At the tail of a racing quadcopter, one bracket must hold the video antenna, which weighs 3 g on a stem 3 mm thick, and a stiff tube of 3 mm outside diameter that carries the receiver's thin aerial wire away from it. The bracket sits between two upright plates 20 mm apart; a round spacer, 5 mm in diameter, crosses between them, and from its axis an M2 screw enters through each plate 12.2 mm further back and 3.6 mm lower; the screws are 6 mm long and the plates 1.5 mm thick. The antenna stem runs straight back on the centreline, 2.8 mm above the spacer's axis, while the aerial may leave on either side, outward and down, if its tube, 27.5 mm long, stays clear of the 3-inch propellers, whose axes stand 52 mm to each side of the centreline and 22.7 mm behind the spacer's axis; crashes on grass are frequent, and 300 brackets are needed a year.

Holding two aerials at different angles makes a shape that suits printing, and 300 a year is too few for a mould. I use PA12 powder, built up from one end of the cross bar so that the layers run round the ring.

A 6.6 mm bar spans the 20 mm between the plates. Each end has a 1.7 mm pilot hole in which the M2 screw forms its own thread. The screw goes 4.5 mm in and stops 0.3 mm short of the aerial wire's hole, so a longer one must not be used. A spine runs forward to a ring with a 5.2 mm bore on the spacer, and this third hold stops the bracket from turning about its screws.

The stem lies in a holder 12.5 mm long with a 2.9 mm bore. A 1 mm slit along its top lets it spring open, and cable ties then draw it shut. Two sockets point 17 degrees outward and 20 degrees down, so the tube can go on either side. They are slit as well, and a 1.8 mm hole leads the wire through. The tube passes the propeller tips by 3 mm. The sockets' 2.9 mm bore grips it by only 0.1 mm, and powder printing can miss by 0.2 mm or more, so with the bore alone the tube could sit loose and slip out in a crash. I therefore have a 2.5 mm cable tie drawn tight round the slit end of the socket in use. A bore 0.2 mm too wide must shrink by 0.1 mm to meet the tube, which takes 0.3 mm of the 1 mm slit. The tie's head stands upward, clear of the propeller.

The part in CadQuery (millimetres):

```python
"""Antenna mount. A cross bar with two aerial sockets, a ring for the round spacer, and a slit holder for the antenna's stem, which the spine carries on both sides of the first tie.
The origin is the quadcopter's: x runs across from the centreline, y to the tail and z up, and the spacer's axis lies at y = 17.3, z = 38.6."""

from math import cos, radians, sin
import cadquery as cq

BAY_W = 20  # between the upright plates
FRONT_POST_Y, POST_PITCH, POST_Z = -24.7, 42, 38.6
REAR_POST_Y = FRONT_POST_Y + POST_PITCH
POST_D = 5
TAIL_SCREW = (29.5, 35)
STEM_Z, STEM_D, HOLDER_D, HOLDER_YS, HOLDER_SLIT = 41.4, 3, 5, (25.5, 38), 1
SPINE_W, SPINE_END, RING_D, BAR_D, PILOT_D, PILOT_DEPTH = 5, 33, 8.4, 6.6, 1.7, 6
SOCKET_X, SOCKET_SPLAY, SOCKET_DROOP, SOCKET_D, SOCKET_L, SOCKET_DEPTH = 4, 17, 20, 5.4, 12.8, 8
AERIAL_D = 3
AERIAL_BORE = 1.8
PRINT_GRIP = 0.1
TIE_W = 2.5
TIE_T = 0.9
TIE_YS = (29.5, 35.3)


def socket_plane(side, offset=0):
    """At the root of an aerial socket, looking along it."""
    splay, droop = radians(SOCKET_SPLAY), radians(SOCKET_DROOP)
    plane = cq.Plane(
        origin=(side * SOCKET_X, *TAIL_SCREW),
        xDir=(cos(splay), -side * sin(splay), 0),
        normal=(side * sin(splay) * cos(droop), cos(splay) * cos(droop), -sin(droop)),
    )
    return cq.Workplane(plane).workplane(offset=offset)


def along_y(y, z=STEM_Z, x=0):
    return cq.Workplane(cq.Plane(origin=(x, y, z), xDir=(1, 0, 0), normal=(0, 1, 0)))


spine = [
    (REAR_POST_Y, POST_Z + RING_D / 2 - 0.2),
    (REAR_POST_Y, POST_Z - RING_D / 2 + 0.2),
    (TAIL_SCREW[0], TAIL_SCREW[1] - 2.5),
    (SPINE_END, TAIL_SCREW[1]),
    (SPINE_END, STEM_Z - 1),
    (HOLDER_YS[0] - 2, STEM_Z - 1),
]
post = cq.Workplane("YZ", origin=(0, REAR_POST_Y, POST_Z))

mount = (
    cq.Workplane("YZ", origin=(0, *TAIL_SCREW)).circle(BAR_D / 2).extrude(BAY_W / 2, both=True)
    .union(cq.Workplane("YZ").polyline(spine).close().extrude(SPINE_W / 2 - 0.1, both=True))
    .union(post.circle(RING_D / 2).extrude(SPINE_W / 2 - 0.1, both=True))
    .cut(post.circle(POST_D / 2 + 0.1).extrude(SPINE_W, both=True))
)

for side in (-1, 1):
    mount = (
        mount.union(socket_plane(side).circle(SOCKET_D / 2).extrude(SOCKET_L))
        .cut(socket_plane(side, SOCKET_L).circle((AERIAL_D - PRINT_GRIP) / 2).extrude(-SOCKET_DEPTH))
        .cut(socket_plane(side, SOCKET_L).circle(AERIAL_BORE / 2).extrude(-(SOCKET_L + BAR_D / 2 + 1)))
        # a cable tie draws the socket in use shut
        .cut(socket_plane(side, SOCKET_L).center(0, SOCKET_D / 2).box(HOLDER_SLIT, SOCKET_D, 2 * SOCKET_DEPTH))
        .cut(
            cq.Workplane("YZ", origin=(side * BAY_W / 2, *TAIL_SCREW))
            .circle(PILOT_D / 2)
            .extrude(-side * PILOT_DEPTH)
        )
    )

# the first tie's tunnel
mount = mount.cut(along_y(TIE_YS[0]).circle(HOLDER_D / 2 + TIE_T + 0.3).extrude((TIE_W + 0.5) / 2, both=True))

holder_l = HOLDER_YS[1] - HOLDER_YS[0]
mount = (
    mount.union(along_y(HOLDER_YS[0]).circle(HOLDER_D / 2).extrude(holder_l))
    .cut(along_y(HOLDER_YS[0] - 4).circle((STEM_D - PRINT_GRIP) / 2).extrude(holder_l + 4))
    .cut(along_y(HOLDER_YS[0] - 4).center(0, -HOLDER_D / 2).rect(HOLDER_SLIT, HOLDER_D).extrude(holder_l + 4))
)

result = mount
```
